Between the lid of an oil tank, 786 x 586 mm, and the flat border round the tank's 730 x 520 mm opening, a seal must keep oil mist in and spilled oil out. From the middle, M6 screws pass through it at x ±66, ±198 and ±330 with y ±276, and at x ±375 with y ±100, each inside a steel spacer 12 mm across and 2 mm thick that stops the lid. The tank breathes through a filter, so there is no pressure; the seal meets mineral oil at up to 60 °C, and the lid comes off for service. The shop makes 200 units a year and can't carry moulds.

Laser-cut and welded plates of this size are never quite flat, and M6 screws 132 to 200 mm apart can't press a solid rubber sheet into every hollow. A closed-cell nitrile foam gives way easily, bears oil and doesn't soak it up.

It is 3 mm thick. The spacers stop the lid at 2 mm, so the foam is squeezed by a third however hard the screws are tightened.

The frame follows the lid's edge and the tank's opening, 33 mm wide along the front and rear and 28 mm at the ends. The holes are 12.5 mm, to go over the 12 mm spacers. The narrowest strip, between the end screws and the opening, is still 3.75 mm.

It is cut in one piece, with no joints at the corners to leak. A steel-rule die does this in one stroke, and costs little enough for 200 a year.

CAD program (build123d, mm):

```python
"""Lid gasket. At its free thickness."""

from build123d import *

TANK_L = 800
SHELL_W = 590
FLANGE = 35
RAIL_L = TANK_L - 2 * FLANGE
OPENING = (RAIL_L, SHELL_W - 2 * FLANGE, 10)  # length, width, corner radius
LID = (786, 586, 5)
GASKET_T = 3
GASKET_HOLE = 12.5
RAIL_SCREW_X, RAIL_SCREW_Y = (-330, -198, -66, 66, 198, 330), 276
END_SCREW_X = 375
END_SCREW_Y = (-100, 100)
LOW = (Align.CENTER, Align.CENTER, Align.MIN)
CUT = Mode.SUBTRACT


def holes(d, places, z0, z1):
    with Locations(*[(x, y, z0) for x, y in places]):
        Cylinder(d / 2, z1 - z0, align=LOW, mode=CUT)


RAIL_SCREWS = [(x, y) for y in (-RAIL_SCREW_Y, RAIL_SCREW_Y) for x in RAIL_SCREW_X]
END_SCREWS = [(x, y) for x in (-END_SCREW_X, END_SCREW_X) for y in END_SCREW_Y]

with BuildPart() as gasket:
    with BuildSketch():
        RectangleRounded(*LID)
        RectangleRounded(*OPENING, mode=CUT)
    extrude(amount=GASKET_T)
    holes(GASKET_HOLE, RAIL_SCREWS + END_SCREWS, 0, GASKET_T)

result = gasket.part
```
